A crane's boom sits above its pivot, and this piece joins the two. Take the pivot's axis as datum.

The boom is a 70 mm wide box tube whose flat underside lies 35 mm above the axis; your part is welded to it. A 12 mm vent in that underside, straight above the axis, opens into your part. A pivot boss, 27.8 mm across and 77 mm long, passes through your part and is welded in. It turns between fork cheeks 78 mm apart, above a fork floor 56 mm below the axis. The boom swings 60 degrees up and 60 down, and nothing may touch.

The lifting ram pushes the boom upwards harder than the load pulls it down, so the boom tries to lift off its pivot. That force reaches 27 kN. It stays close to vertical while the boom tilts. The assembly is hot-dip galvanized and stands in the rain. We need 1,000 a year.

A short piece of box tube does this with two saw cuts and one drilled cross hole. I use S355, 70 x 50 mm with a 5 mm wall. The 70 mm matches the boom's width, and leaves 4 mm to each fork cheek.

It is 65 mm long, with the 28 mm hole 30 mm from the lower end. The lower corners then swing at 39 mm radius, well clear of the fork's floor at 56 mm.

With the boom level the force pulls straight along the tube. The two drilled walls keep 2 x 22 x 5 = 220 mm² beside the hole, so even alone they see about 125 MPa. With the boom steeply up or down the force comes mostly from the side, and the 50 mm depth along the boom resists the bending.

The lower end stays open, so zinc and rain run out. In the zinc bath, air leaves the upper end through the boom's vent.

CAD program (CadQuery, mm):

```python
"""Pivot stub, upright as under a level boom; z = 0 is its open lower end, 30 mm below the pivot's axis."""

import cadquery as cq

BOOM_Y = 70  # the boom tube's axis above the pivot
OUTER = 70
STUB_W, STUB_L, STUB_WALL = 50, 65, 5
BOSS_HOLE = 28
STUB_HOLE = STUB_L - BOOM_Y + OUTER / 2  # from the stub's open end


def make_box_tube(w, h, wall, length):
    bore = (
        cq.Workplane("XY")
        .rect(w - 2 * wall, h - 2 * wall)
        .extrude(length)
        .edges("|Z")
        .fillet(0.5 * wall)
    )
    return (
        cq.Workplane("XY")
        .rect(w, h)
        .extrude(length)
        .edges("|Z")
        .fillet(1.5 * wall)
        .cut(bore)
    )


boss_hole = (
    cq.Workplane("YZ", origin=(0, 0, STUB_HOLE))
    .circle(BOSS_HOLE / 2)
    .extrude(OUTER, both=True)
)
stub = make_box_tube(OUTER, STUB_W, STUB_WALL, STUB_L).cut(boss_hole)

result = stub
```
